Customers add their own antennas at the two ends of a bar behind the robot's shoulders. Each sits on a round plate, and we need the piece that holds the plate off the bar.

The bar's flat top is 28 wide, and has an M4 thread 10 deep on its centre line, 15 from the bar's end. The plate is 56 across and 2 thick, with a central hole of 4.5. Its underside has to be 10 above the bar.

An antenna weighs up to 200 g. At 3.5 g in a running step that is 7 N. The place is exposed to rain. Customers fit and remove the plate with one hex key. 120 a year.

One M4 screw can hold everything if the riser is a plain spacer: plate, riser and bar are clamped in one stack. An M4 × 20 screw passes 2 mm of plate and 10 mm of riser, and has 8 mm left for the bar's thread.

The riser is 20 across. That gives the plate a broad seat against rocking, and leaves 4 mm of bar on either side and 5 at its end. The hole is 4.5, the same as in the plate.

Turned 6061-T6 bar, drilled through and with its edges chamfered, is enough for 7 N. Black anodising keeps the weather off.

The model, in build123d:

```python
"""Antenna riser."""

import math
from collections import namedtuple
from build123d import *

LEAD_IN = 0.4
PITCH = {2: 0.4, 2.5: 0.45, 3: 0.5, 4: 0.7, 5: 0.8, 6: 1, 8: 1.25}
CLEAR = {2: 2.4, 2.5: 2.9, 3: 3.4, 4: 4.5, 5: 5.5, 6: 6.6, 8: 9}
CAP_HEAD = {2: 3.8, 2.5: 4.5, 3: 5.5, 4: 7, 5: 8.5, 6: 10, 8: 13}  # ISO 4762
BAR_POST = 20
DISH_RISER = 10
CUT = Mode.SUBTRACT
Bore = namedtuple("Bore", "kind d depth through head sunk cone fit", defaults=(True, 0, 0, 0, "H7"))


def joined(runs):
    """A face from corners, chamfers and arcs (one, two or three points each), with straight lines between them."""
    edges = []
    for run, following in zip(runs, runs[1:] + runs[:1]):
        if len(run) > 1:
            edges.append(Edge.make_three_point_arc(*run) if len(run) == 3 else Edge.make_line(*run))
        if (run[-1] - following[0]).length > 1e-6:
            edges.append(Edge.make_line(run[-1], following[0]))
    face = Face(Wire(edges))
    return face if face.normal_at().Z > 0 else -face


def outline(points, radius=0):
    """A polygon. A third number rounds that corner, or chamfers it if negative."""
    runs = []
    for k, point in enumerate(points):
        r = point[2] if len(point) > 2 else radius
        here = Vector(*point[:2])
        a, b = ((Vector(*points[j % len(points)][:2]) - here).normalized() for j in (k - 1, k + 1))
        half = math.radians(a.get_angle(b)) / 2
        if r > 0:
            runs.append([here + a * (r / math.tan(half)), here + (a + b).normalized() * (r / math.sin(half) - r), here + b * (r / math.tan(half))])
        else:
            runs.append([here - a * r, here - b * r] if r else [here])
    return joined(runs)


def half_section(profile):
    return Plane.XZ * outline([(p[0] / 2, *p[1:]) for p in profile])


def turned(profile, mode=Mode.ADD):
    """Revolves a profile of (diameter, z) about z."""
    revolve(half_section(profile), Axis.Z, mode=mode)


def sleeve(bore, outside, z0, z1, edge=0):
    turned([(bore, z0, -edge if bore else 0), (outside, z0, -edge), (outside, z1, -edge), (bore, z1, -edge if bore else 0)])


def holes(places, bore):
    """Sinks one kind of hole at each place; z of a place points out of the metal."""
    d, depth = bore.d, bore.depth
    mouth = [(bore.head, 0), (bore.head, -bore.sunk), (d, -bore.sunk)] if bore.sunk else [(bore.cone, 0), (d, (d - bore.cone) / 2)] if bore.cone else [(d, 0)]
    end = [(d, -depth), (0, -depth)]
    if not bore.through:
        core, deeper = (d - PITCH[d], depth + 2 * PITCH[d]) if bore.kind == "tap" else (d - 0.2, depth + 1) if bore.kind == "ream" else (d, depth)
        end = ([(d, -depth), (core, -depth)] if core < d else []) + [(core, -deeper), (0, -deeper - core / 2 / math.tan(math.radians(59)))]
    with Locations(*places):
        add(Solid.revolve(half_section([(0, 0), *mouth, *end]), 360, Axis.Z), mode=CUT)


def cleared(places, thread, depth, sunk=0):
    holes(places, Bore("drill", CLEAR[thread], depth, head=CAP_HEAD[thread] + (0.5 if thread < 4 else 1), sunk=sunk))


with BuildPart() as p:
    sleeve(0, BAR_POST, 0, DISH_RISER, LEAD_IN)
    cleared([Pos(0, 0, DISH_RISER)], 4, DISH_RISER)

result = p.part
```
